- It closes the underside of a small sliding latch in a toy's lid and keeps bolt and spring in line.
- Datum: the plane of the lid's two screw bosses, midway between them. The bosses stand 10.3 mm out each side, with holes 4.9 mm deep for 2 x 6 tapping screws, heads 3.8 mm across.
- The bolt lies on this plane: 2.8 mm high, 9.6 mm wide, from 12.9 mm ahead to 6.5 mm behind. A tail 2.8 mm wide reaches 9.5 mm behind. It slides back 2.5 mm and must leave freely in front.
- Only this part holds the bolt up. When the lid is shut, the toy's deck bears down on the bolt's tip, 12 mm ahead: with up to 1 N from the springs that lift the lid, and up to 3 N more from the cargo when the toy lies upside down.
- Spring: 3 mm in diameter, from 9.5 to 17 mm behind, pushing with up to 0.6 N.
- The lid's front edge is 10.7 mm ahead. Cargo may come within 8 mm below the plane.
- 50,000 a year.

This is a shallow tray in ABS, moulded without slides. Its room is 10 mm wide for the bolt, then narrows to 3.4 mm, which keeps the thin spring from buckling. A closed rear end takes the spring's push. The front is open for the bolt and stops 9.2 mm ahead of the screws, inside the lid's edge.

Walls are 1.4 mm and the floor 1.55 mm, ample for the spring's 0.6 N. The bolt's tip brings the greater load: 4 N there, with the bolt's rear held down by the lid 6.5 mm behind, press on the floor's front edge with 4 x 18.5 / 15.7 = 4.7 N. That twists each ear, 6 x 1.6 mm in section, with 4.7 x 9.2 / 2 = 22 N mm, or about 5 MPa, where ABS bears some 20 MPa in shear. The floor lies 0.05 mm under the bolt, so it guides without pinching.

An ear on each side carries a round pad. The screw seats 2.5 mm below the boss face, so a 6 mm screw enters its 4.9 mm hole by 3.5 mm and cannot bottom or mark the lid's skin. The heads sit in recesses, where cargo does not catch on them. The pads reach 4.3 mm below the plane.

The model, in CadQuery:

```python
"""Latch cover, drawn in its place in the toy: the brief's datum lies at (0, 73, 95), +z is up and -y is ahead."""

import math
import cadquery as cq

THIN = 1.6
DRAFT = 1
SMALL = (2, 6)
SIDES = (1, -1)
BOLT_Y = (60.1, 82.5)
BOLT_Z = (95, 97.8)
BOLT_W = 9.6
LATCH_SCREW, LATCH_SEAT, LATCH_SPRING = (10.3, 73), 92.5, (3, 0.2, 7.5)  # x, y; z; outside diameter, wire, fitted length


def plan(half):
    """The corners of an outline that is symmetric about x = 0, from its right half."""
    return half + [(-x, y) for x, y in half[::-1]]


def post(at, d, z0, z1, draft=0.5):
    """A round post or hole of diameter d at z0 that narrows downward to z1."""
    height = z0 - z1
    end_radius = d / 2 - height * math.tan(math.radians(draft))
    return cq.Workplane(obj=cq.Solid.makeCone(d / 2, end_radius, height, cq.Vector(*at, z0), cq.Vector(0, 0, -1)))


floor, half, end = BOLT_Z[0] - 0.05, BOLT_W / 2 + 0.2, BOLT_Y[1] + LATCH_SPRING[2]
room = [(half, 63.8), (half, BOLT_Y[1] + 0.5), (1.7, BOLT_Y[1] + 0.5), (1.7, end)]
bottom = BOLT_Z[0] - THIN

shell = plan([(x + 1.4, y + 1.4 * (y > 64)) for x, y in room])
profile = cq.Sketch().polygon(shell + shell[:1]).vertices().fillet(0.5)
cover = cq.Workplane("XY", origin=(0, 0, bottom)).placeSketch(profile).extrude(97.4 - bottom, taper=DRAFT)
cover = cover.cut(
    cq.Workplane("XY", origin=(0, 0, floor)).polyline(plan([(half, 60)] + room[1:])).close().extrude(99 - floor)
)

for side in SIDES:
    x, y = side * LATCH_SCREW[0], LATCH_SCREW[1]
    arm = (
        cq.Workplane("XY", origin=(0, 0, bottom))
        .center(x * (1 + 0.55) / 2, y)
        .rect(abs(x) * (1 - 0.55), 6)
        .extrude(THIN)
    )
    cover = cover.union(arm).union(post((x, y), 6.6, BOLT_Z[0], LATCH_SEAT - 1.8, 1))
    cover = cover.cut(post((x, y), 4.2, LATCH_SEAT, 90, -1))
    cover = cover.cut(cq.Workplane("XY", origin=(x, y, 90)).circle((SMALL[0] + 0.3) / 2).extrude(9))

result = cover
```
